An electrician has to secure the supply cable of an outdoor wall charger so that a tug does not reach its terminals; the sheath is 8 to 22 mm across, with 15 mm as the main case, and is squeezed there by about a tenth. The cable lies in a V whose sides rise at 20° and whose lowest point is 10.5 mm below the tops of two bosses, which stand 34 mm apart, one each side of it, with 2.4 mm pilot holes 13.7 mm deep; the V is made of two ribs 1.6 mm thick, 5 mm apart along the cable. Temperatures run from -30 to +40 °C, and with two a charger, 200,000 are needed a year.

One piece should serve every sheath from 8 to 22 mm, so I make it a bridge that works either way up: two ears 3 mm thick with an arch between them. It is injection moulded in PA6-GF30 V0, which is stiff enough for a bar held only at its ends.

The arch has an inner radius of 11 mm, to take the 22 mm cable. A tooth 0.8 mm high runs round it and bites midway between the V's two ribs. With the ears down on the bosses, it presses 1.5 mm into a 15 mm cable, which is the tenth asked for.

Thicker cables lift the clamp by up to 7 mm. Screws of 2.9 by 16 mm then still have 16 - 3 - 7 = 6 mm in the bosses. For thinner cables the clamp is turned over. The back of the arch then reaches 4.3 mm below the boss tops, while an 8 mm cable lies 2.2 mm below them.

The model, in build123d:

```python
"""Cable clamp. Its tooth bites between the saddle's two. The screws give 7 of travel: arch up for cables of 15 to 22, arch down for 8 to 15."""

from math import cos, radians
from build123d import *

DRAFT = 1
SCREW_HOLE = 3.2
ENTRY_PITCH = 34
CLAMP_Z = 15
CLAMP_T = 3
CLAMP_W = 10
ARCH_R = 11
TOOTH = 0.8
CABLE_D, CABLE_SQUEEZE, SADDLE_Z, SADDLE_VEE = 15, 1.5, 4.5, 20
CABLE_Z = SADDLE_Z + CABLE_D / 2 / cos(radians(SADDLE_VEE))
ARCH_Z = CABLE_Z + CABLE_D / 2 - CABLE_SQUEEZE + TOOTH - ARCH_R - CLAMP_Z
CUT = Mode.SUBTRACT


def both_sides(half):
    return [*half, *((-x, *rest) for x, *rest in reversed(half))]


with BuildPart() as clamp:
    with BuildSketch():
        SlotCenterToCenter(ENTRY_PITCH, CLAMP_W)
    extrude(amount=CLAMP_T, taper=DRAFT)
    with BuildSketch(Plane.XY.offset(ARCH_Z)):
        Polygon(*both_sides([(CLAMP_W / 2 - 0.2, ARCH_R - 1), (CLAMP_W / 2 - 0.6, ARCH_R + CLAMP_T)]), rotation=90, align=None)
    revolve(axis=Axis((0, 0, ARCH_Z), (0, 1, 0)))
    with BuildSketch(Plane.XY.offset(ARCH_Z)):
        Polygon(*both_sides([(CLAMP_W, 0), (CLAMP_W, ARCH_R), (0.9, ARCH_R), (0.3, ARCH_R - TOOTH)]), rotation=90, align=None)
    revolve(axis=Axis((0, 0, ARCH_Z), (0, 1, 0)), mode=CUT)
    split(bisect_by=Plane.XY)
    with GridLocations(ENTRY_PITCH, 0, 2, 1):
        Hole(SCREW_HOLE / 2)

result = clamp.part
```
